Please design the base that carries everything on the travelling table of a sewing station. Datum: the table's centre line and its front end; lengths run backward.

It sits on four size 30 carriages, 91 mm either side of centre, at 60 and 1660 mm, each with four M8 threads on a 40 mm square. Two trestles, 20 mm thick, stand across it at 300 and 1440 mm and need support out to 170 mm from centre. Four posts on the centre line stand at 20, 215, 1550 and 1760 mm. A travel gearmotor with an 80 mm square flange drops through at 140 mm, 14 mm left of centre, on a plate hung underneath. Cables come up at 52 mm on the centre line, from a drag chain that ends at the front edge. On a line 49 mm right of centre, a striker hangs underneath at 1770 mm on two M6 screws, and two travel switches at 1710 and 1825 mm look down for the buffers on the bed. On a line 65 mm left of centre, a cable box stands at 210 mm on two M4 screws from below, and the earth screw sits at 270 mm. Both pairs of screws are 20 mm apart along the table.

The trestles bring down about 1100 N in all. Slide bars beside the track limit the height: from 140 mm off centre outward their tops lie 18 mm below the carriage tops, and from 215 mm outward their rails reach to 0.5 mm below them. Nothing on the table may touch either. We build 20 a year.

A single flat plate joins all these parts without welding distortion: 20 mm of 6061-T6, routed to outline and anodised. It is 250 mm wide and 1845 mm long. Only under the trestle ends does it widen, with wings 370 mm across and 44 mm long, because nothing else needs that width. The heads of the outer trestle screws, M6 at 170 mm from centre, hang 6 mm below the plate and pass 12 mm above the slide bars. The eight inner corners where the wings meet the plate have a radius of 6 mm, because a router can't cut them sharp.

Two windows, 140 x 490 mm each, take out about 7.4 kg that the travel drive would otherwise accelerate. They leave a 55 mm strip on each side. With 550 N on each trestle, 240 mm from the carriages, the strips see 132 N m. Two sections of 55 x 20 mm have a modulus of 7333 mm³, so the stress is about 18 MPa. Strength is ample, but sag is not settled: about 1 mm in the middle if the carriages hold the ends level, and up to 8 mm if they let them tilt. The first one must show it.

An 83 mm square opening passes the gearmotor. Most fixings are plain through holes. Only the two travel switches (M8), the earth screw (M5) and the cable chain (two M4 in the front edge) get threads. Anodising insulates, so the earth screw's thread and a 15 mm circle round it on the top face are masked, or cleared to bare metal afterwards.

The model, in CadQuery:

```python
"""Table base. x = 0 is the centre line, y = 600 the front end and z = 0 the underside; y runs backward."""

import math
import cadquery as cq


def both(half, middle=0):
    return middle - half, middle + half


def grid(us, vs):
    return [(u, v) for u in us for v in vs]


def mid(span):
    return (span[0] + span[-1]) / 2


def size(span):
    return span[-1] - span[0]


METRIC = {3: (0.5, 3.4, 5.5, 2.5, 5.5, 2.4), 4: (0.7, 4.5, 7, 3, 7, 3.2), 5: (0.8, 5.5, 8.5, 4, 8, 4.7), 6: (1, 6.6, 10, 5, 10, 5.2),
          8: (1.25, 9, 13, 6, 13, 6.8), 10: (1.5, 11, 16, 8, 16, 8.4), 12: (1.75, 13.5, 18, 10, 18, 10.8), 16: (2, 17.5, 24, 14, 24, 14.8)}
BLOCKS = {15: (28, 4.3, 34, 61, 39, 26, 26, 4, 6), 20: (30, 4.6, 44, 77, 50, 36, 32, 5, 7), 30: (45, 6, 60, 97, 70, 40, 40, 8, 11)}
HARNESS_SCREWS = grid([0], both(10))
SOLE_Z = (383, 393)
BEAM_Z = (SOLE_Z[1], 468)
RAIL_X = 91
RACK_MODULE, PINION_TEETH, PINION_Y = 2, 24, 740
RACK_LINE = -38
STRIKER_X = 49
STRIKER_Y = 2370
CHAIN_END = (600, 509)
CHAIN_END_SCREWS = grid(both(18), [527])
BASE_Z = (BEAM_Z[1] + BLOCKS[30][0], BEAM_Z[1] + BLOCKS[30][0] + 20)
BASE_HALF, BASE_Y, TABLE_BLOCKS, BASE_WING = 125, (CHAIN_END[0], 2445), (660, 2260), (185, 22)  # a wing lies under each end of a trestle
PINION_X = RACK_LINE + RACK_MODULE * PINION_TEETH / 2
REDUCER_BOLTS = grid(both(22), both(51))
TRAVEL_SWITCHES = (2310, 2425)  # each comes over a buffer just before the table ends its travel
CABLE_HOLE, TABLE_BOX, TABLE_EARTH = (0, 652), (-65, 810), (-65, 870)
TRESTLE_Y = (900, 2040)
TRESTLE_BOLTS = (-170, -80, 80, 170)
SPINE_POSTS = (620, 815, 2150, 2360)
POST_BOLTS = both(33)


def tapped(m, depth):
    """A blind thread; the core hole runs on under it."""
    core = round(m - METRIC[m][0] + 0.001, 1) / 2
    end = depth + 2.5 * METRIC[m][0]
    tip = end + core / math.tan(math.radians(59))
    return (
        cq.Workplane("XY")
        .polyline([(0, 0), (m / 2, 0), (m / 2, depth), (core, depth), (core, end), (0, tip)])
        .close()
        .revolve(360, (0, 0), (0, 1))
    )


def panel(us, vs, radius):
    """A rectangle with round corners, as thick as the base."""
    return (
        cq.Workplane("XY", origin=(mid(us), mid(vs), 0))
        .box(size(us), size(vs), size(BASE_Z), centered=(True, True, False))
        .edges("|Z")
        .fillet(radius)
    )


def block_holes(kind, u=0, v=0):
    return grid(both(BLOCKS[kind][5] / 2, u), both(BLOCKS[kind][6] / 2, v))


piece = panel(both(BASE_HALF), BASE_Y, 10)
for y in TRESTLE_Y:
    piece = piece.union(panel(both(BASE_WING[0]), both(BASE_WING[1], y), 10))

# room for the router where the wings meet the plate
piece = (
    piece.edges("|Z")
    .filter(lambda e: abs(abs(e.Center().x) - BASE_HALF) < 0.01
            and any(abs(abs(e.Center().y - y) - BASE_WING[1]) < 0.01 for y in TRESTLE_Y))
    .fillet(6)
)

for ys in ((960, 1450), (1490, 1980)):
    piece = piece.cut(panel(both(BASE_HALF - 55), ys, 30))
piece = piece.cut(panel(both(41.5, PINION_X), both(41.5, PINION_Y), 4))

piece = (
    piece.faces(">Z").workplane(origin=(0, 0, 0))
    .pushPoints([(PINION_X + x, PINION_Y + y) for x, y in REDUCER_BOLTS])
    .hole(METRIC[8][1])
    .pushPoints([p for x, y in grid(both(RAIL_X), TABLE_BLOCKS) for p in block_holes(30, x, y)])
    .hole(METRIC[8][1])
    .pushPoints(grid(TRESTLE_BOLTS, TRESTLE_Y) + grid(POST_BOLTS, SPINE_POSTS) + grid([STRIKER_X], both(10, STRIKER_Y)))
    .hole(METRIC[6][1])
    .pushPoints(grid([STRIKER_X], TRAVEL_SWITCHES))
    .hole(8)
    .pushPoints([CABLE_HOLE])
    .hole(40)
    .pushPoints([TABLE_EARTH])
    .hole(5)
    .pushPoints([(TABLE_BOX[0] + x, TABLE_BOX[1] + y) for x, y in HARNESS_SCREWS])
    .hole(METRIC[4][1])
)

for x, z in CHAIN_END_SCREWS:
    piece = piece.cut(tapped(4, 10).translate((x, BASE_Y[0], z - BASE_Z[0])))

result = piece
```
